Two cabinet doors meet in the middle with a 2 mm gap, and only the front one has locks. This part belongs to the rear door: it must cover the gap and let the locked front door hold the rear one shut against its springy seal. Depths count from the doors' outer faces. Both doors are 1.9 mm steel sheet, with edges folded back to a depth of 23.1 mm. A fixed centre bar, 40 mm wide, has its face at 25 mm. The doors are 1456 mm high, and their corners are notched over the last 5 mm. The cabinet stands indoors, near oil mist. Yearly need: 50.

The space between the folded edges and the centre bar is 25 - 23.1 = 1.9 mm. A flat strip of the doors' own gauge fills it, so the strip is laser-cut from 1.9 mm DC01 and needs no bend.

It is 24 mm wide and centred on the gap, so it laps 11 mm behind each door. One side is welded to the rear door's folded edge. The front door closes on the other. When the seal pushes the rear door outwards, the strip bears on the front door along almost its whole height, and the locks take the load.

The strip is 1436 mm long and stops 10 mm short of the door at each end, clear of the notched corners. It is powder-coated with the door after welding.

The part in build123d (millimetres):

```python
"""Door lip, drawn at its place in the machine: the doors' outer faces lie at x = -800 and depth runs towards +x; the gap's middle is at y = 1560, and z is up from the floor."""

from build123d import *

SKIN = 1.9  # covers, 14 gauge
PLATE = 3.04  # tank, reservoir and plinth, 11 gauge
HALF = 800
DEPTH = 2220
PLINTH_Z = (5, 85)
SILL = PLINTH_Z[1]
CABINET_Y = (900, DEPTH)
CABINET_MIDDLE = sum(CABINET_Y) / 2
CABINET_FLOOR = SILL + PLATE
BAR_W = 25
BAR_H = 12
LINTEL_Z = (1560, 1580)
LEAF_Z = (CABINET_FLOOR + BAR_H + 2, LINTEL_Z[0] - 2)
DOOR_LIP = (12, 10)  # half width, and how much shorter than the door at each end


def about(half, middle=0):
    return middle - half, middle + half


def mid(span):
    return sum(span) / 2


def extent(span):
    return span[1] - span[0]


def inset(span, by):
    return span[0] + by, span[1] - by


def block(x, y, z, mode=Mode.ADD):
    with Locations((mid(x), mid(y), mid(z))):
        Box(*(abs(extent(s)) for s in (x, y, z)), mode=mode)


x = (-HALF + BAR_W - SKIN, -HALF + BAR_W)
y = about(DOOR_LIP[0], CABINET_MIDDLE)
z = inset(LEAF_Z, DOOR_LIP[1])

with BuildPart() as p:
    block(x, y, z)

result = p.part
```
